- Holds the zero sensor of a turning ring, one on each head. A second, like piece on each head is welded to the outside of a lower corner plate, and holds the M12 × 1 coupler of the motor's encoder cable. That makes 240 a year.
- Radii count from the ring's axis, depths from the ring's middle plane toward the back.
- The sensor is M12 × 1 and 60 long, with a nut on either side of its holder (18 across flats, 6 thick). It points at the axis, at depth 40. Its tip stands at radius 834, 2 mm from a flag on the ring, and this gap must be adjustable.
- The holder is fixed to the inside of a post's back flange. That face is at depth 91 and begins at radius 875.
- On one head a roller chain runs between them, at depths 54 to 88 and out to radius 869.
- No load but the sensor, its lead and the odd knock. Scale falls here.

The sensor needs a firm hold 51 mm from the post's flange, over a running chain. A flat tab of 5 mm S235 does this. It is laser-cut, and welded by its square end to the post's flange.

It lies square to the sensor at radius 878. That is 9 mm outside the chain and 3 mm inside the flange's edge, so there is flange on both sides for the weld.

The tab is 30 mm wide, with a round end about the hole. A nut measures 21 mm over its corners and so bears fully, with over 4 mm to spare at the edge.

The hole is a plain 12.5 mm, not a thread. The sensor slides through it, and its two nuts set the 2 mm gap to the flag and lock it there.

The part in CadQuery (millimetres):

```python
"""Sensor tab. The origin is the hole's centre, on the face toward the ring; +X runs to the post's flange, +Z away from the ring's axis."""

import cadquery as cq

CHANNEL_W = 200
CHANNEL_T = 9
FLANGE_Y = CHANNEL_W / 2
SENSOR_Y = 40
SENSOR_TAB_T = 5
SENSOR_TAB_W = 30
SENSOR_HOLE_D = 12.5
SENSOR_TAB_L = FLANGE_Y - CHANNEL_T - SENSOR_Y

result = (
    cq.Workplane("XY")
    .moveTo(0, -SENSOR_TAB_W / 2)
    .lineTo(SENSOR_TAB_L, -SENSOR_TAB_W / 2)
    .lineTo(SENSOR_TAB_L, SENSOR_TAB_W / 2)
    .lineTo(0, SENSOR_TAB_W / 2)
    .threePointArc((-SENSOR_TAB_W / 2, 0), (0, -SENSOR_TAB_W / 2))
    .close()
    .moveTo(0, 0)
    .circle(SENSOR_HOLE_D / 2)  # for a sensor or a coupler M12 x 1
    .extrude(SENSOR_TAB_T)
)
```
